The underside of a server network card carries live capacitors and, from 11.5 mm behind its front edge, the ends of press-fit legs, which stand 0.5 mm out of the board. They must not touch the metal tray below.

Sizes are in mm, from the centre of the board's front edge (x across, y back):

- Two foam tapes, 5 wide, 90 long and 1 thick, are stuck under the board at x = ±31, from y = 15 to 105. They carry the part.
- Four plastic pins pass down at x = ±19.3, y = 62 and 98.2. Their barbs are 3.9 across and end 1.4 below the board.
- A metal flange, its underside 1.4 below the board, ends at y = 11, and the slots of the contact edge begin at y = 108.3.
- Guide rails need the board bare beyond x = ±36.
- Nothing may reach more than 2 below the board.

The air reaches 70 °C. The part must not feed a flame. 20,000 are needed a year.

The part has to insulate, stay flat on two tapes and take up little height. I use flame-retardant polycarbonate film, 0.25 mm thick. With the 1 mm tape it ends 1.25 mm below the board, inside the 2 mm limit, and keeps its upper face 0.5 mm clear of the leg ends.

The sheet is 69 x 94 mm, from y = 13 to 107. That leaves 2 mm to the front flange and 1.3 mm to the contact-edge slots. The two foremost legs, at y = 11.5, stay bare: to cover them the film would have to butt against the flange. The flange just ahead of them holds the tray at least 1.4 mm below the board, and they stand out 0.5 mm, so 0.9 mm of air remains. They belong to the earthed port cages, so even a touch would short nothing. Its sides end at x = ±34.5, 1 mm beyond the tapes and 1.5 mm short of the rail strips.

Four 5 mm holes clear the 3.9 mm barbs by 0.55 mm all round, so the film can be stuck on by hand after the pins are in. The corners have a 2 mm radius. With no bends and only round holes, a steel-rule die cuts it in one stroke.

The model, in OpenSCAD:

```openscad
// Insulator.

$fn = 96;

film_t = 0.25;
film_w = 69;
film_ys = [13, 107];
film_hole = 5;
film_r = 2;
pin_x = 19.3;
pin_ys = [62, 98.2];
pins = [for (y = pin_ys, x = [-pin_x, pin_x]) [x, y]];

module film() {
    translate([0, (film_ys[0] + film_ys[1]) / 2])
        offset(r = film_r)
            offset(delta = -film_r)
                square([film_w, film_ys[1] - film_ys[0]], center = true);
}

module holes() {
    for (p = pins)
        translate(p)
            circle(d = film_hole);
}

linear_extrude(height = film_t)
    difference() {
        film();
        holes();
    }
```
